Three vertical posts of a gripper each carry an arm that slides up and down on a size 15 rail, 780 mm long with M4 screws every 60 mm, and a ball screw drive beside it. Heights count from the gripper's axis: the rail starts at -245 mm, a back plate holds the post at -95 and 170 mm, and a fixed lower arm joins one side, left or right, with M8 screws at -370, -315 and -260 mm. An arm can load its post with 480 N up or down and 215 N sideways, where the controller stops the drive, about 1 m in front of it. The posts move with the gripper, so mass counts; 1,200 a year.

So many things are fixed to this post, on all four sides, that a slotted profile saves most of the machining. I saw it from a 50 x 50 extrusion in 6063-T6 with two slots in each face, 960 mm long, from -395 to 565 mm. Back plate and screw drive hold on nuts in the slots and can be adjusted.

The rail sits between two slots, on a solid web. The hollow core is 28 mm square, which leaves 11 mm of metal there for its thirteen M4 threads and for the M8 threads of the lower arm. These are tapped in both sides, so one piece serves left and right.

The sideways load twists the post with 215 N × 1.01 m. The closed wall round the core, 3 mm at the slots, sees 217,000 / (2 × 961 × 3) = 38 MPa, which this alloy bears.

The model, in CadQuery:

```python
"""Upright."""

import cadquery as cq

RAIL_PITCH = 60
RAILS = {"Lift": (-245, 780)}  # start and length
RAIL_SPOTS = {name: list(range(RAIL_PITCH // 2, length, RAIL_PITCH)) for name, (_, length) in RAILS.items()}
UPRIGHT = 50
UPRIGHT_Z0 = -395
UPRIGHT_Z1 = 565
SLOT_AT = 12.5
T_SLOT = [(3.1, 0), (3.1, 2), (5.25, 2), (5.25, 5.6), (2.8, 8)]  # half width and depth
UPRIGHT_HOLES = [(0, RAILS["Lift"][0] + z) for z in RAIL_SPOTS["Lift"]]
BRACE_ZS = (-370, -315, -260)


def upright_section():
    """A 50 x 50 aluminium profile with two slots in each side."""
    half = UPRIGHT / 2
    side = [(half, 1.5 - half)]
    for middle in (-SLOT_AT, SLOT_AT):
        side += [(half - d, middle - w) for w, d in T_SLOT] + [(half - d, middle + w) for w, d in T_SLOT[::-1]]
    side.append((half, half - 1.5))
    return [(x * c - y * s, x * s + y * c) for c, s in ((1, 0), (0, 1), (-1, 0), (0, -1)) for x, y in side]


length = UPRIGHT_Z1 - UPRIGHT_Z0
core = cq.Workplane("XY", origin=(0, 0, UPRIGHT_Z0)).rect(28, 28).extrude(length).edges("|Z").fillet(3)

# Threads at the major diameter, through the walls into the core
rail_threads = cq.Workplane("XZ").pushPoints(UPRIGHT_HOLES).circle(4 / 2).extrude(UPRIGHT)
brace_threads = cq.Workplane("YZ").pushPoints([(0, z) for z in BRACE_ZS]).circle(8 / 2).extrude(UPRIGHT, both=True)

result = (
    cq.Workplane("XY", origin=(0, 0, UPRIGHT_Z0))
    .polyline(upright_section())
    .close()
    .extrude(length)
    .cut(core)
    .cut(rail_threads)
    .cut(brace_threads)
)
```
